Driven wheel body for a 13 kg robotic mower, 40,000 a year. Depths are measured inward from the tyre's outer face.

It sits on a 12 mm steel axle with flats 9 mm apart. A washer bears on it at depth 15, and a spacer stops it at depth 29. A fixed bearing housing, up to 41 mm across, ends at depth 29.5. A soft tyre is bonded round the rim, which must be 186 mm across and run from depth 4.5 to 48.

On the outer side come a trim ring and a cap. The ring's three bosses, for 2.9 mm screws, end at depth 15 on a radius of 76 mm, at 60, 180 and 300°. The cap has three hooks at the same angles, 9 mm wide, at a radius of 67 mm; they catch at depth 19.

It carries 44 N steadily and 7 N m at peak, in wet grass and sun, with knocks from kerbs.

The torque goes in through two small flats, so the material must take pressure. At 7 N m over a 14 mm long hub, the flats see about 48 MPa at their ends. Glass-filled nylon bears that, and the whole wheel comes from one mould.

The web is 4 mm thick, from depth 15 to 19, which is where the cap's hooks catch. Three slots, 4 x 10.2 mm, let them through. Three 3.3 mm holes with small pads on the inner side take the ring's screws.

The rim wall is about 3.3 mm. Making the whole depth solid would sink and add weight, so the inner side is open, with twelve spokes 2.4 mm thick from hub to rim. Twelve short ribs also tie the rim to the dish wall, so a kerb knock spreads into the web. The spokes end at depth 28.5, 1 mm clear of the fixed housing.

CAD program (build123d, mm):

```python
"""Wheel."""

import math
from build123d import *

WALL = 3
TYRE_W = 48
RIM_R = 93
RIM_FACE = -4.5
DISH_R = 83
WEB_Z = -15
HUB_Z = -29
RING_SCREW_R = 76
SCREW_PAD = 1.5
LATCH_R = 67
LATCH_W = 9
AXLE_D = 12
AXLE_FLATS = 9
TUB_WALL = 4


def polar(r, angle, x=0, y=0):
    return x + r * math.cos(math.radians(angle)), y + r * math.sin(math.radians(angle))


def outline(corners, grow=0):
    """A closed wire of lines and corner arcs, grown outward."""
    points = [Vector(*c[:2]) for c in corners]
    sense = math.copysign(1, sum(a.cross(b).Z for a, b in zip(points, points[1:] + points[:1])))
    turns = []
    for k, corner in enumerate(corners):
        a, b = (points[k] - points[k - 1]).normalized(), (points[(k + 1) % len(points)] - points[k]).normalized()
        tip = points[k] + (a + b).cross(Vector(0, 0, sense)) * (grow / (1 + a.dot(b)))
        r = max(corner[2] + grow * sense * math.copysign(1, a.cross(b).Z), 0.3) if corner[2:] and corner[2] else 0
        half = math.acos(max(-1, min(1, a.dot(b)))) / 2
        turns.append([tip - a * r * math.tan(half), tip + (b - a).normalized() * r * (1 / math.cos(half) - 1), tip + b * r * math.tan(half)] if r else [tip])
    edges = []
    for turn, following in zip(turns, turns[1:] + turns[:1]):
        edges += [Edge.make_three_point_arc(*turn)] if len(turn) > 1 else []
        edges.append(Edge.make_line(turn[-1], following[0]))
    return Wire(edges)


def tan(angle):
    return math.tan(math.radians(angle))


def prism(corners, z0, z1, draft=1, grow=0, on=Plane.XY):
    """An outline at z0, drawn to z1 and leaning in by its draft."""
    if not draft:
        return Solid.extrude(Face(on.offset(z0) * outline(corners, grow)), on.z_dir * (z1 - z0))
    straight = prism(corners, z0, z1, 0, grow, on)
    sides = [face for face in straight.faces() if abs(face.normal_at().dot(on.z_dir)) < 0.5]
    return straight.draft(sides, on.offset(z0), draft * math.copysign(1, z1 - z0))


def peg(x, y, z0, z1, d, draft=1, on=Plane.XY):
    """A round boss or hole, d across at z0, leaning in toward z1."""
    base = Plane(on.from_local_coords((x, y, z0)), x_dir=on.x_dir, z_dir=on.z_dir * math.copysign(1, z1 - z0))
    return Solid.make_cone(d / 2, d / 2 - abs(z1 - z0) * tan(draft), abs(z1 - z0), base) if draft else Solid.make_cylinder(d / 2, abs(z1 - z0), base)


def rib(a, b, z0, z1, t=2, on=Plane.XY):
    """A rib from a to b, t thick at its root z0."""
    a, b = Vector(*a), Vector(*b)
    side = Vector(0, 0, 1).cross(b - a).normalized() * t / 2
    return prism([(p.X, p.Y) for p in (a - side, b - side, b + side, a + side)], z0, z1, 0.6, on=on)


LATCH_ANGLES = (60, 180, 300)
RING_SCREWS = [polar(RING_SCREW_R, a) for a in LATCH_ANGLES]

web_in = WEB_Z - TUB_WALL
profile = [(0, WEB_Z), (DISH_R - 1, WEB_Z, 2), (DISH_R, RIM_FACE), (RIM_R - 0.5, RIM_FACE, 2), (RIM_R + 0.3, -TYRE_W), (RIM_R - 3, -TYRE_W),
           (RIM_R - 3.7, RIM_FACE - WALL, 0.8), (DISH_R + 2.6, RIM_FACE - WALL, 0.8), (DISH_R + 1.8, web_in, 3), (10.3, web_in), (10, HUB_Z), (0, HUB_Z)]
with BuildPart() as wheel:
    with BuildSketch(Plane.XZ):
        add(Face(outline(profile)))
    revolve(axis=Axis.Z)
    # Spokes on the inner side
    add([rib(polar(9, a), polar(RIM_R - 2, a), web_in + 1, HUB_Z + 0.5, 2.4) for a in range(15, 360, 30)])
    add([rib(polar(DISH_R + 1, a), polar(RIM_R - 2, a), RIM_FACE - 2, web_in + 1, 2.6) for a in range(15, 360, 30)])
    add([peg(x, y, web_in + 1, web_in - SCREW_PAD, 7) for x, y in RING_SCREWS])
    with BuildSketch():
        Circle(AXLE_D / 2 + 0.05)
        Rectangle(AXLE_FLATS + 0.1, AXLE_D + 1, mode=Mode.INTERSECT)
        with Locations(*RING_SCREWS):
            Circle(1.65)
        with PolarLocations(LATCH_R - 2, len(LATCH_ANGLES), LATCH_ANGLES[0]):
            Rectangle(4, LATCH_W + 1.2)  # for the cap's latches
    extrude(amount=-TYRE_W, mode=Mode.SUBTRACT)

result = wheel.part
```
